In the wrist a 20 mm shaft runs in two taper roller bearings, 20×37×12, mounted back to back. Their cups rest on both sides of a fixed rib in the hub; the rib's bore is 33 mm. Between the two cones remains a gap of nominally 5 mm, which varies from wrist to wrist with the bearings and the rib.

Fill that gap so that an M12 nut at the shaft's end can clamp both cones hard, and so that the shaft has neither end play nor too much preload. Mitre gears on this shaft lose their setting if it moves. The part turns with the shaft, in oil. One for each robot, 1,500 a year.

A gap that differs in every wrist can't be met by a fixed length. The spacer is therefore turned too long from C45 bar, and its two faces are ground at assembly to 0.02 mm less than the measured gap. Back to back, the bearings tighten as their cones are drawn together, so those 0.02 mm are the preload. The nut can then be pulled tight without changing it.

The bore is 20.1 mm, which slides over the 20 mm shaft. The outside is 25 mm, which leaves 4 mm to the standing rib. The ring's section is π/4 × (25² − 20.1²) = 174 mm², so each 10 kN from the nut costs only 58 MPa. Corners are drawn sharp, as grinding removes whatever would be chamfered before it. It also raises a burr, which could hold the cones apart or break off into the oil, so the edges are lightly stoned after grinding. The finished spacer is oiled against rust.

CAD program (OpenSCAD, mm):

```openscad
// Cross spacer.

$fn = 96;

J5_BEARING = [60, 90, 13];
J5_BEARING_Y = -63;
HUB_Y = -47;
J5_RING_Y = J5_BEARING_Y - J5_BEARING[2];

CROSS_BEARING = [20, 37, 12, 9];
CROSS_BEARINGS_AT = [-HUB_Y, -J5_RING_Y - CROSS_BEARING[2]];

eps = 0.01;

module ring(bore, d, start, end) {
    translate([0, 0, start])
        difference() {
            cylinder(d = d, h = end - start);
            translate([0, 0, -eps])
                cylinder(d = bore, h = end - start + 2 * eps);
        }
}

// ground 0.02 shorter than the measured gap between the cones, for their preload
ring(CROSS_BEARING[0] + 0.1, 25, CROSS_BEARINGS_AT[0] + CROSS_BEARING[2], CROSS_BEARINGS_AT[1]);
```
